A small DC motor drives a servo's gear train through this pinion. Measure z forward from the motor's front face.

- Motor shaft: plain, 1 mm diameter (h6), ending at z = 2.6 mm. The motor's nose ends at z = 0.5 mm.
- The shaft can be backed from behind while something is pressed onto it.
- Wheel to be driven: brass, 27 teeth, module 0.3, 20°, profile shift −0.55, from z = 1.7 to 2.5 mm, its axis 5.1 mm away.
- Ratio: at least 3.5:1.
- The motor is fitted with the pinion already on it, through a 3.6 mm hole.
- Stall torque 4 mN m in both directions; up to 26,000 rpm; greased.
- One per servo, 10,000 servos a year.

Seven teeth of module 0.3 give 27/7 = 3.9:1 on 5.1 mm centres. So few teeth would be badly undercut, so they have a profile shift of +0.55, matching the wheel's −0.55. They measure 2.93 mm over the tips and pass the 3.6 mm hole.

The tooth force at stall is only about 4 N, so free-cutting brass is strong enough. It is turned from rod, reamed and hobbed.

The plain shaft offers nothing to key onto, so the pinion holds by grip alone. Its bore is 0.98 mm, nominally 0.02 mm tight, with a 0.35 mm rim under the teeth. I estimate a grip of about ten times the stall torque, to be proved by a twist test.

The wheel needs only 0.8 mm of teeth, but I make the pinion 1.6 mm long for more grip. Pressed flush with the shaft's end, it overlaps the wheel at both sides and clears the motor's nose by 0.5 mm.

The part in build123d (millimetres):

```python
"""Motor pinion. Origin: the middle of its end toward the motor, 1 mm forward of the motor's front face; z points forward."""

import math
from collections import namedtuple
from build123d import *

Gear = namedtuple("Gear", "module teeth shift thinning")
FINE = 0.3
FAST_THINNING = 0.015
PINION_0 = Gear(FINE, 7, 0.55, FAST_THINNING)
PRESSURE_ANGLE, DEDENDUM, HOB_TIP_R = 20, 1.25, 0.2  # the last two in modules
TIP_RELIEF, LARGEST_TIP = 0.1, 8.9  # off a pinion's diameter, for a land on its tips; a limit for the train's large wheels, which this pinion never nears
MOTOR_PRESS = 0.02  # the motor's pinion drives by its grip alone
MOTOR_PINION_LENGTH = 1.6
MOTOR_SHAFT = 1


def polar(radius, angle):
    return radius * math.cos(angle), radius * math.sin(angle)


def tip_diameter(gear):
    return min(gear.module * (gear.teeth + 2 + 2 * gear.shift) - (TIP_RELIEF if gear.shift > 0 else 0), LARGEST_TIP)


def involute(gear):
    """The outline of a hobbed spur gear, with a tooth on +x: involute flanks, and the root fillets that the hob's rounded tip leaves."""
    angle, step = math.radians(PRESSURE_ANGLE), 2 * math.pi / gear.teeth
    pitch_r, tip_r, hob_r = gear.module * gear.teeth / 2, tip_diameter(gear) / 2, gear.module * HOB_TIP_R
    base_r, sunk = pitch_r * math.cos(angle), gear.module * (DEDENDUM - gear.shift) - hob_r
    half = (gear.module * (math.pi / 2 + 2 * gear.shift * math.tan(angle)) - gear.thinning) / 2

    def on_fillet(lean):
        rolled = sunk * math.tan(lean)
        out, aside = pitch_r - sunk - hob_r * math.cos(lean), rolled + hob_r * math.sin(lean)
        return math.hypot(out, aside), (half + sunk * math.tan(angle) + hob_r / math.cos(angle) + rolled) / pitch_r - math.atan2(aside, out)

    def on_flank(radius):
        roll = math.acos(base_r / radius)
        return radius, half / pitch_r + math.tan(angle) - angle - math.tan(roll) + roll

    flank = [on_fillet(math.radians(lean)) for lean in (0, 25, 45, 58)] + [on_flank(base_r + (tip_r - base_r) * k / 6) for k in range(1, 7)]
    (root_r, at_root), (_, at_tip) = flank[0], flank[-1]
    with BuildSketch() as outline:
        with BuildLine():
            for here in (k * step for k in range(gear.teeth)):
                Spline([polar(r, here - a) for r, a in flank])
                ThreePointArc([polar(tip_r, here + a) for a in (-at_tip, 0, at_tip)])
                Spline([polar(r, here + a) for r, a in reversed(flank)])
                ThreePointArc([polar(root_r, here + a) for a in (at_root, step / 2, step - at_root)])
        make_face()
    return outline.sketch


with BuildPart() as gear:
    extrude(involute(PINION_0), MOTOR_PINION_LENGTH)
    Hole((MOTOR_SHAFT - MOTOR_PRESS) / 2)

result = gear.part
```
